Water must not get under the power connector of an IP67 servo motor. The connector is screwed down hard on a flat, milled aluminium seat, and this seal lies between the two.

- Groove in the connector's underside: 1.5 mm wide and 1.2 mm deep. Its centre line is a rectangle of 22.6 x 15.5 mm with corners of 3.2 mm radius.
- The connector's flange is plastic, held by four M2 screws, so the seal must not need a high force.
- The seal must still fit its groove when squeezed.
- Air, splashed oil and short immersion; up to 95 °C.
- It is assembled once and stays in place for the motor's life.
- 60,000 a year.

Oil and 95 °C suit nitrile rubber, and a closed ring that follows a rounded rectangle is best moulded in one piece, with no joint to leak.

The seal is 1.5 mm high in a 1.2 mm groove, so closing the connector squeezes it by a fifth, whatever the screws' torque. It is only 1 mm wide, which keeps the force on the plastic flange low. Its section of about 1.4 mm² goes into a groove of 1.8 mm², so the rubber has room to bulge sideways.

The ring follows the groove's centre line, with 0.25 mm free on each side. Its edges are rounded to 0.3 mm.

The compression mould parts halfway up. Flash then lies on the sides, away from the two faces that seal.

The model, in CadQuery:

```python
"""Power seal."""

import cadquery as cq

LEAD_IN = 0.3
GASKET_T = 1.5
CORD_W = 1
POWER_SEAL, SEAL_CORNER = (22.6, 15.5), 3.2


def frame(size, radius, width, height):
    """A band of this width along a rounded rectangle."""
    outer = (
        cq.Workplane("XY")
        .rect(size[0] + width, size[1] + width)
        .extrude(height)
        .edges("|Z")
        .fillet(radius + width / 2)
    )
    inner = (
        cq.Workplane("XY")
        .rect(size[0] - width, size[1] - width)
        .extrude(height)
        .edges("|Z")
        .fillet(radius - width / 2)
    )
    return outer.cut(inner)


seal = frame(POWER_SEAL, SEAL_CORNER, CORD_W, GASKET_T)

result = seal.faces("|Z").edges().fillet(LEAD_IN)
```
